Drives a toothed belt from a servo motor's shaft. Datum: the small shoulder where the shaft grows from 14 to 15 mm; the pulley's inner end lies there.

- Shaft: 14 h6, 27 mm long from the shoulder. A 5 mm wide key stands 2 mm proud, from 5 to 25.
- Belt: HTD profile, 3 mm pitch, 9 wide, centred at 19.6.
- A 6.4 kg load hangs on the belt and may take at most 0.91 N m.
- Two sheet-metal guide rings, 1 mm thick, bore 24.1, stand at either side of the belt.
- Loads: 245 N belt pull, 3.8 N m peak, both directions, up to 6000 r/min. It must not creep along the shaft.
- Customers remove it with hand tools.
- 50,000 a year.

The load sets the size: 0.91 N m over 63 N allows a belt radius of 14.5 mm, and 30 teeth give 14.3. Aluminium 6061 keeps the inertia low. The teeth come with the bar, so each piece is sawn, turned, broached and tapped.

The toothed face is 10 mm long for the 9 mm belt. On either side is a seat of 24 mm diameter, below the tooth roots, so each guide ring lies flat against the teeth. The seats are 1.6 mm long and stand 0.6 past the rings; that rim is pushed over the ring, in five places outside and all round on the hub's side.

A plain hub, 23.5 mm across and 13 long, brings the belt out to its plane. Two M4 set screws in it, a quarter turn apart and 6 mm from the shoulder, press the pulley to one side of the shaft and stop it creeping. The key carries the torque. Overall length is 26.2 mm, just inside the shaft's end.

The model, in CadQuery:

```python
"""Pulley."""

from math import pi
import cadquery as cq

LEAD_IN = 0.4
SHAFT_D = 14
END_KEY_W = 5
PULLEY_KEY_DEPTH = 2.3
BELT_PITCH, PULLEY_TEETH, PITCH_LINE = 3, 30, 0.38
PULLEY_D = PULLEY_TEETH * BELT_PITCH / pi - 2 * PITCH_LINE
TOOTH_DEPTH, TOOTH_GAP, TOOTH_TIP_R = 1.2, 1.9, 0.3
PULLEY_HUB_D, PULLEY_HUB_L, PULLEY_SEAT_D, PULLEY_SEAT_L, PULLEY_FACE = 23.5, 13, 24, 1.6, 10
PULLEY_L = PULLEY_HUB_L + 2 * PULLEY_SEAT_L + PULLEY_FACE
PULLEY_TEETH_Z = PULLEY_HUB_L + PULLEY_SEAT_L
GUIDE_T = 1
STAKES, STAKE_ANGLE, STAKE_W, STAKE_REACH, STAKE_DEPTH = 5, 55, 2.4, 1.3, 0.3
SET_SCREW_D = 4
SET_SCREW_Z = 6
SET_SCREW_ANGLES = (50, 140)


def turned(*points):
    """A solid turned about Z, from (diameter, z) points."""
    return (
        cq.Workplane("XZ")
        .polyline([(d / 2, z) for d, z in points])
        .close()
        .revolve(360, (0, 0, 0), (0, 1, 0))
    )


def ring(bore, outside, width, z):
    return cq.Workplane("XY", origin=(0, 0, z)).circle(outside / 2).circle(bore / 2).extrude(width)


def pulley_section():
    return (
        cq.Sketch()
        .circle(PULLEY_D / 2)
        .parray(PULLEY_D / 2 - TOOTH_DEPTH + TOOTH_GAP / 2, 0, 360, PULLEY_TEETH)
        .circle(TOOTH_GAP / 2, mode="s")
        .reset()
        .vertices()
        .fillet(TOOTH_TIP_R)
        .reset()
    )


def pulley_blank():
    """The pulley before its flanges are staked."""
    teeth = cq.Workplane("XY", origin=(0, 0, PULLEY_TEETH_Z)).placeSketch(pulley_section()).extrude(PULLEY_FACE)
    body = turned((0, 0), (PULLEY_HUB_D - 2 * LEAD_IN, 0), (PULLEY_HUB_D, LEAD_IN), (PULLEY_HUB_D, PULLEY_HUB_L),
                  (PULLEY_SEAT_D, PULLEY_HUB_L), (PULLEY_SEAT_D, PULLEY_L), (0, PULLEY_L))
    bore = turned((0, 0), (SHAFT_D + LEAD_IN, 0), (SHAFT_D, LEAD_IN), (SHAFT_D, PULLEY_L), (0, PULLEY_L))
    keyway = cq.Workplane("XY").box(SHAFT_D / 2 + PULLEY_KEY_DEPTH, END_KEY_W, PULLEY_L, centered=(False, True, False))
    blank = body.union(teeth).cut(bore).cut(keyway)

    set_screw = (
        cq.Workplane("YZ", origin=(SHAFT_D / 2 - 1, 0, SET_SCREW_Z))
        .circle(SET_SCREW_D / 2)
        .extrude((PULLEY_HUB_D - SHAFT_D) / 2 + 2)
    )
    for angle in SET_SCREW_ANGLES:
        blank = blank.cut(set_screw.rotate((0, 0, 0), (0, 0, 1), angle))
    return blank


def stakes(z):
    return (
        cq.Workplane("XY", origin=(0, 0, z))
        .polarArray(PULLEY_SEAT_D / 2, STAKE_ANGLE, 360, STAKES)
        .rect(2 * STAKE_REACH, STAKE_W)
        .extrude(STAKE_DEPTH)
    )


lip = PULLEY_SEAT_L - GUIDE_T
pulley = pulley_blank()
# five stakes push the seat's rim out over the outer flange
pulley = pulley.union(stakes(PULLEY_L - lip)).cut(stakes(PULLEY_L - STAKE_DEPTH))
# the step beside the hub is swaged all round over the inner flange
pulley = pulley.cut(ring(PULLEY_HUB_D, PULLEY_SEAT_D, STAKE_DEPTH, PULLEY_HUB_L))
pulley = pulley.union(
    ring(PULLEY_SEAT_D, 2 * PULLEY_SEAT_D - PULLEY_HUB_D, STAKE_DEPTH, PULLEY_HUB_L + lip - STAKE_DEPTH)
)

result = pulley
```
